This removable cover shuts the front of a 400 V switchgear bay, 20 a year, and lets cooling air in. From a point on the bay's centre line, 230 mm above the floor, the opening reaches 457.5 mm to each side, 176 mm up and 174 mm down. The main switch's round housing, 64 mm in diameter, stands through the cover's plane 45 mm to the left at height zero, and stays when the cover comes off. The frame offers one M4 thread at 184 mm up on the centre line and two 8 mm holes at ±400 mm, 191.5 mm down. A bought recessed pull needs a cut-out of 110 × 37 mm. The air needs at least 0.03 m², and a 12 mm test finger must not enter.

The frame's holes suggest how to hang it: two tabs push into the lower holes and one screw holds the top. The cover then comes off with one tool, while the tabs carry its weight.

Tabs and top screw alone don't hold the lower edge back, though. The tabs reach 9.5 mm behind the sheet and have no hook, so a tilt of 1.4° about the top screw draws them out, and a hand on the pull bends the 1.5 mm sheet that far: the 400 V bay opens without a tool. So two more M4 screws hold the lower edge, through 4.5 mm holes at ±350 mm and 184 mm down. The frame offers no threads there, so I ask its designer for an M4 thread in the lower rail behind each hole.

I make it from 1.5 mm DC01, laser cut, tabs folded, then enamelled. At 918 × 382 mm it just covers the opening's sides and laps the rails above and below. The tabs are 6 mm wide and reach 3 mm below the edge before they turn in.

Air enters by two fields of nine slots, each 272 × 8 mm. Together they open 0.039 m², and 8 mm keeps the test finger out. The fields lie to the left and right, which frees the middle for the pull and the switch.

The switch passes a 70 mm hole with 3 mm of play all round, so the cover comes off forward past it. The nearest slots are 38 mm from that hole.

The model, in build123d:

```python
"""Isolator cover, drawn lying on its back: the origin is the brief's point, on the cover's front face; x runs to the right, y up and z forward."""

from build123d import *

SKIN = 1.5
CLEAR = {3: 3.4, 4: 4.5, 5: 5.5, 6: 6.6, 8: 9}
COVER_W = 918
COVER_H = 382
COVER_SCREW = 184
COVER_LOW_SCREW_X = 350  # two screws keep the tabs in the frame
COVER_TAB_X = 400
COVER_TAB_W = 6
GRILLE_SPOTS = [(-254, 12), (254, 12)]
GRILLE_W = 272
GRILLE_HOLE = 6
PULL_W, PULL_H, PULL_UP = 110, 37, 67  # cut-out
ISOLATOR_X = -45
ISOLATOR_D = 64
CUT = Mode.SUBTRACT


def both(half):
    return (-half, half)


def bosses(d, axis, span, spots=((0, 0),), mode=Mode.ADD):
    """Cylinders along "x", "y" or "z" over span; spots are the other two coordinates, in the order x, y, z."""
    k, turn = "xyz".index(axis), {"x": (0, 90, 0), "y": (90, 0, 0), "z": (0, 0, 0)}[axis]
    with Locations(*[(*spot[:k], sum(span) / 2, *spot[k:]) for spot in spots]):
        Cylinder(d / 2, abs(span[1] - span[0]), rotation=turn, mode=mode)


def holes(d, axis, span, spots=((0, 0),)):
    bosses(d, axis, span, spots, CUT)


def pads(w, h, zs, spots=((0, 0),), r=0, mode=Mode.ADD):
    """Rectangles about spots, extruded along z."""
    with BuildSketch(Plane.XY.offset(zs[0])) as outline:
        with Locations(*spots):
            RectangleRounded(w, h, r) if r else Rectangle(w, h)
    extrude(outline.sketch, zs[1] - zs[0], mode=mode)


def windows(w, h, zs, spots=((0, 0),), r=0):
    pads(w, h, zs, spots, r, CUT)


def folded(line, t, plane, span, inside=None):
    """Sheet whose one face follows line on plane, the metal to its left, bent at an inside radius of one thickness unless given."""
    inside = inside or t
    points = [Vector(p) for p in line]
    lefts = [(b - a).normalized().rotate(Axis.Z, 90) for a, b in zip(points, points[1:])]
    inner = [p + (m + n) * (t / (1 + m.dot(n))) for p, m, n in zip(points, [lefts[0], *lefts], [*lefts, lefts[-1]])]
    heels = [(p, q) if m.cross(n).Z > 0 else (q, p) for p, q, m, n in zip(points[1:], inner[1:], lefts, lefts[1:])]  # outside and inside of each bend
    with BuildSketch(plane.offset(span[0])) as section:
        Polygon(*points, *inner[::-1], align=None)
        for bends, radius in zip(zip(*heels), (inside + t, inside)):
            fillet([v for v in section.vertices() if any((Vector(v) - p).length < 0.01 for p in bends)], radius)
    extrude(section.sketch, span[1] - span[0], dir=plane.z_dir)


def cover_blank(grille=()):
    sheet = Face(Wire.make_rect(COVER_W, COVER_H), [Wire.make_circle(GRILLE_HOLE / 2, Plane(spot)) for spot in grille])
    extrude(sheet, SKIN, dir=(0, 0, -1))
    holes(CLEAR[4], "z", (-SKIN, 0), [(0, COVER_SCREW)])
    windows(PULL_W, PULL_H, (-SKIN, 0), [(0, PULL_UP)])
    under = -COVER_H / 2 - 2 * SKIN
    for x in both(COVER_TAB_X):
        folded([(under + 10, 0), (under, 0), (under, -11)], SKIN, Plane.YZ, (x - COVER_TAB_W / 2, x + COVER_TAB_W / 2))


def make_power_cover():
    with BuildPart() as cover:
        cover_blank()
        windows(GRILLE_W, 8, (-SKIN, 0), [(x, z + 22 * k) for x, z in GRILLE_SPOTS for k in range(-4, 5)], r=3)
    return cover.part


with BuildPart() as cover:
    add(make_power_cover())
    holes(ISOLATOR_D + 6, "z", (-SKIN, 0), [(ISOLATOR_X, 0)])
    holes(CLEAR[4], "z", (-SKIN, 0), [(x, -COVER_SCREW) for x in both(COVER_LOW_SCREW_X)])

result = cover.part
```
